Each end of a street delivery robot is carried by two upright side members, welded to the front face of a steel bulkhead (the datum; heights are above ground) and to cross plates between them, one of which runs from 21 to 163 mm forward at a height of 366 to 372 mm, 100 members a year. Given as forward distance/height in mm, each takes two M8 bumper bolts at 124/548 and 169/548, a brake resistor, whose thermal switch halts the robot at 85 °C, on M6 screws at 104/254 and 104/510, and a skid on M8 screws at 79/224 and 159/285; resistor and skid are screwed on from outside, sensor leads cross near 44/436 and a 6 mm lead at 82/545. The frame above starts at 613, the nose sheet is 197 forward, the belly pan rises from 7/125 to 149/262, and the member must take 2.5 kN from a kerb that strikes the skid 180 mm above ground, 110 W of heat from the resistor, and road spray.

This member is a bracket and a heat sink at once, and all its joints lie in one plane. So it is a flat plate of S235, 3 mm thick, laser-cut and coated with the frame.

- **Outline:** the front edge stops 1 mm behind the nose sheet. The lower edge follows the belly pan 4 mm above it.
- **Skid:** 11 mm holes take M8 rivet nuts, so nobody has to reach behind. The kerb pushes 75 mm below the middle of the two nuts, so the worse one takes about 2.8 kN and its hole bears 2,800 / (11 × 3) = 85 MPa.
- **Resistor:** two 9 mm holes take M6 rivet nuts. The plate's two faces measure 0.14 m² and shed some 10 W/m²K in still air, so I estimate 1.4 W/K, and 110 W would warm the plate alone by 79 K: in air above 6 °C the resistor's switch would halt the robot. So two finned heat sinks of 1.6 K/W each, 100 mm long, 90 high and 50 deep, go on its inner face, behind the resistor, one above and one below the cross plate at 366 mm. They cover 0.018 m² of the plate and leave it 1.2 W/K; with 2 / 1.6 = 1.25 W/K from the sinks that makes 2.45 W/K, so 110 W warm it by 45 K and the switch stays shut in air up to 40 °C. Nose sheet, belly pan and cross plate hinder the sinks' draught, so this is to be tested. Eight M4 holes, tapped after coating, take the sinks' screws from inside. The screws end short of the outer face, so the resistor lies flat, and without countersinks one plate serves both sides of the robot.
- **Bumper:** plain 9 mm holes for through bolts.
- **Leads:** a slot 50 × 130 mm passes the sensor leads, and a 16 mm hole takes a grommet for the single one.

The model, in OpenSCAD:

```openscad
// Cheek, the side member. Forward is -x, with the bulkhead's front face at x = -481; y is the height above ground.

$fn = 96;
eps = 0.01;

WHEELBASE = 800;
AXLE_Y = -WHEELBASE / 2;
SLEEVE_L = 150;  // a sleeve with a shim at each end sets the gap between two bulkheads
SHIM_T = 1;
SHEET = 2;
PLATE_T = 5;
CHEEK_T = 3;
DECK_TUBE_H = 60;
DECK_Z = 673;
RAIL_Z = DECK_Z - DECK_TUBE_H;
SILL_Z = 125;
BULKHEAD_GAP = SLEEVE_L + 2 * SHIM_T;
CHEEK_Y = AXLE_Y - BULKHEAD_GAP / 2 - PLATE_T;
CHEEK_SLOT_Y = -525;
CHEEK_SLOT = [50, 130];
CHEEK_GROMMET = [-563, 545];
GROMMET_D = 16;
RIVET_NUT_M6 = 9;  // outside diameter
RIVET_NUT_M8 = 11;
NOSE_Y = -680;
NOSE_Z = 262;
SONAR_Z = 436;
SKID_SCREWS = [[-640, 285], [-560, 224]];
UPPER_BAR_D = 55;
UPPER_BAR_Z = 548;
TAB_SCREW_YS = [-650, -605];
PAN_KNEE_YS = [-630, -488];
RESISTOR_PITCH = 256;
RESISTOR_Y = -585;
RESISTOR_Z = 382;
SINKS = [[-612, 430], [-575, 310]];  // middles of the heat sinks on the inner face, each 100 long, 90 high and 50 deep
SINK_HOLE = [40, 30];  // from a sink's middle
CLEAR_M8 = 9;
SIDES = [1, -1];

RESISTOR_SCREWS = [for (side = SIDES) [RESISTOR_Y, RESISTOR_Z + side * RESISTOR_PITCH / 2]];
SINK_SCREWS = [for (s = SINKS, a = SIDES, b = SIDES) [s.x + a * SINK_HOLE.x, s.y + b * SINK_HOLE.y]];

front = NOSE_Y + SHEET + 1;
step = TAB_SCREW_YS[1] + 25;
slit = UPPER_BAR_Z + UPPER_BAR_D / 2 - 2;

function xy(p) = [p.x, p.y];
function unit(v) = v / norm(v);

// Points of the arc of radius r that rounds corner p between its neighbours a and b.
function arc(a, p, b, r) =
    let (
        u = unit(a - p),
        v = unit(b - p),
        half = acos(u * v) / 2,
        centre = p + unit(u + v) * r / sin(half),
        from = p + u * r / tan(half) - centre,
        start = atan2(from.y, from.x),
        sweep = sign(cross(v, u)) * (180 - 2 * half),
        n = ceil($fn * abs(sweep) / 360)
    )
    [for (i = [0:n]) centre + r * [cos(start + sweep * i / n), sin(start + sweep * i / n)]];

// A closed outline; a third number rounds that corner.
module outline(points) {
    n = len(points);
    polygon([
        for (i = [0:n - 1])
            let (p = points[i])
            each len(p) == 3
                ? arc(xy(points[(i + n - 1) % n]), xy(p), xy(points[(i + 1) % n]), p[2])
                : [p]
    ]);
}

module holes(d, places) {
    for (p = places)
        translate([p.x, p.y, -eps])
            cylinder(d = d, h = CHEEK_T + 2 * eps);
}

module slot(size) {
    hull()
        for (side = SIDES)
            translate([0, side * (size.y - size.x) / 2])
                circle(d = size.x);
}

module cheek() {
    difference() {
        linear_extrude(CHEEK_T)
            outline([
                [CHEEK_Y, SILL_Z + 4],
                [CHEEK_Y, RAIL_Z],
                [step + 20, RAIL_Z],
                [step, slit, 10],
                [front, slit, 5],
                [front, NOSE_Z + 4, 3],
                [PAN_KNEE_YS[0], NOSE_Z + 4],
                [PAN_KNEE_YS[1], SILL_Z + 4]
            ]);
        translate([CHEEK_SLOT_Y, SONAR_Z, -eps])
            linear_extrude(CHEEK_T + 2 * eps)
                slot(CHEEK_SLOT);
        holes(CLEAR_M8, [for (y = TAB_SCREW_YS) [y, UPPER_BAR_Z]]);
        holes(RIVET_NUT_M6, RESISTOR_SCREWS);
        holes(RIVET_NUT_M8, SKID_SCREWS);
        holes(GROMMET_D, [CHEEK_GROMMET]);
        holes(4, SINK_SCREWS);  // tapped M4 after coating
    }
}

cheek();
```
